Please design the end wall that closes the lid of our outdoor breaker and carries its isolating switch. Heights count from the top of the lid's flange, y from the middle.

The wall stands on that flange, inside a folded roof of 3 mm 304. The roof's inner faces are at y = ±277 and rise to 69.4 mm. From there it slopes inward at 8° to a flat top at 94 mm, 204 mm wide. Its inside bends are 4 mm. Two roof ribs, 4 mm thick and 25 mm deep, end against the wall at y = ±60 to ±64.

The switch's frame lies flat on the outside, its lower edge at 7 mm, its upper one at 85 mm, and is 556 mm wide. It takes M8 bolts, welded by their heads to the wall's inside, at y = ±70 and ±258, height 19, and at y = ±258, height 60. Three power lines can each pull it outward with 500 N at height 265.

Rain, IP44; 1,500 a year.

The lines' pull decides the thickness. Together they tip the frame about its lower edge with 3 × 500 N × (265 − 7) mm = 387 N m. The two upper bolts then take about 387,000 × 53 / (2 × 53² + 4 × 12²) = 3.3 kN each. I made the plate 8 mm thick. Against the roof's 3 mm sheet that is (8/3)³, or 19 times, as stiff in bending.

The upper holes lie 19 mm from the side edge and 12 mm below the sloping one. Their pull so passes straight into the welded edges instead of bulging the middle of the plate.

The outline follows the inside of the roof, 554 mm wide with 4 mm corners at the bends, so the seam closes all round and keeps rain out. The frame covers part of the roof's edge, so the roof's seam is welded from inside, where no bead holds the frame off the wall. Six holes of 8.5 mm clear the M8 bolts. The weld must run all round each bolt's head, to shut the 0.25 mm gap about its shank against rain.

It is 304 like the roof, for welding and for the weather. A flat plate with plain holes needs only laser cutting.

CAD program (FreeCAD, mm):

```python
"""Right cheek: the lid's end wall. Its inner face is at x = 0, its outside at x = 8.
Heights count from the underside of the tank's feet; the top of the lid's flange is at z = 338."""

import math
import FreeCAD as App
import Part
from FreeCAD import Vector

WALL = 3
RIM_Z = 327
RIM_T = 4
STOP_T = 3
LID_Y, EAVES_Z, RIDGE_Y, SLOPE = 280, 410, 102, 8
LID_Z = RIM_Z + 2 * RIM_T + STOP_T
RIDGE_Z = EAVES_Z + (LID_Y - RIDGE_Y) * math.tan(math.radians(SLOPE))
FRAME_BOLTS = [(s * y, z) for y, z in ((70, 357), (258, 357), (258, 398)) for s in (-1, 1)]  # (y, z)
CHEEK_T = 8  # of the cheek that carries the disconnector
X = Vector(1, 0, 0)

ROOF_BEND = 4


def ceiling(y):
    """Height of the roof's underside on its slopes."""
    return RIDGE_Z - WALL / math.cos(math.radians(SLOPE)) - (abs(y) - RIDGE_Y) * math.tan(math.radians(SLOPE))


t = CHEEK_T
bolts = FRAME_BOLTS

end, ridge = LID_Y - WALL, RIDGE_Y - WALL * math.tan(math.radians(SLOPE / 2))
half = [(end, LID_Z), (end, ceiling(end)), (ridge, RIDGE_Z - WALL)]
points = [Vector(0, y, z) for y, z in half + [(-y, z) for y, z in half[::-1]]]
part = Part.Face(Part.makePolygon(points + points[:1])).extrude(X * t)

# the bends under the eaves and the ridge
bends = [e for e in part.Edges if e.BoundBox.XLength > t / 2 and e.CenterOfMass.z > LID_Z + 1]
part = part.makeFillet(ROOF_BEND, bends)

part = part.cut([Part.makeCylinder(8.5 / 2, t, Vector(0, y, z), X) for y, z in bolts])

result = part
Part.show(result)
```
